The guard panel inside our wall-mounted switchboard comes off for service, and each of its four M5 screws needs a fixed thread. Please design the piece that provides it on the box's floor; the roof takes the same piece inverted.

Measure from the floor's upper face and from the plane of the panel's back. The screw enters square to the panel, 41.5 mm above the floor. The panel must bear flat around it. In front of that plane, the box has a sill that ends 0.2 mm short of it. Behind the plane, the nearest cable knockout begins 31 mm back and must stay clear.

The panel weighs about 4 kg, so each point carries some 10 N downward plus the screw's clamp. The box is 1.5 mm painted mild steel, used indoors. We need 1,600 a year.

The job is a threaded point 41.5 mm above a floor, with a flat face for the panel. An angle does this with one bend: an upright 54 high in the panel's plane and a foot 22 deep behind it. The foot leaves 9 mm to the knockout and gives a flat for spot welds.

I use 1.5 mm DC01, laser cut and folded. It welds to the mild steel box and is painted with it. The 10 N load runs down the upright in its own plane, where a 30 mm wide strip hardly notices it.

Sheet this thin would hold less than two turns of an M5 thread, whose pitch is 0.8. The upright therefore has a 6.4 mm hole for a pressed-in nut. Its top edge is 12.5 mm above the hole's centre, which leaves metal all round the nut.

The part in OpenSCAD (millimetres):

```openscad
// Dead front bracket.

$fn = 96;

SHEET = 1.5;
CLINCH_HOLE = 6.4;  // M5
HEIGHT = 1000;
MID = HEIGHT / 2;
FRONT_SCREW_Z = 457;
BRACKET_WIDTH = 30;
BRACKET_FOOT = 22;
BRACKET_HEIGHT = 54;
BRACKET_NUT_Z = MID - FRONT_SCREW_Z - SHEET;
BEND_RADIUS = 1.5 * SHEET;  // at the middle of the sheet
eps = 0.01;

// A rectangle from the origin with only the corner at the origin rounded.
module rounded_corner(size, r) {
    hull() {
        translate([r, r]) circle(r);
        translate([r, 0]) square([size.x - r, size.y]);
        translate([0, r]) square([size.x, size.y - r]);
    }
}

// The section of the folded strip: foot along x, upright along y.
module folded() {
    difference() {
        rounded_corner([BRACKET_FOOT, BRACKET_HEIGHT], BEND_RADIUS + SHEET / 2);
        translate([SHEET, SHEET])
            rounded_corner([BRACKET_FOOT, BRACKET_HEIGHT], BEND_RADIUS - SHEET / 2);
    }
}

module bracket() {
    difference() {
        rotate([90, 0, 90])
            linear_extrude(BRACKET_WIDTH, center = true)
                folded();
        translate([0, -eps, BRACKET_NUT_Z])
            rotate([-90, 0, 0])
                cylinder(h = SHEET + 2 * eps, d = CLINCH_HOLE);
    }
}

bracket();
```
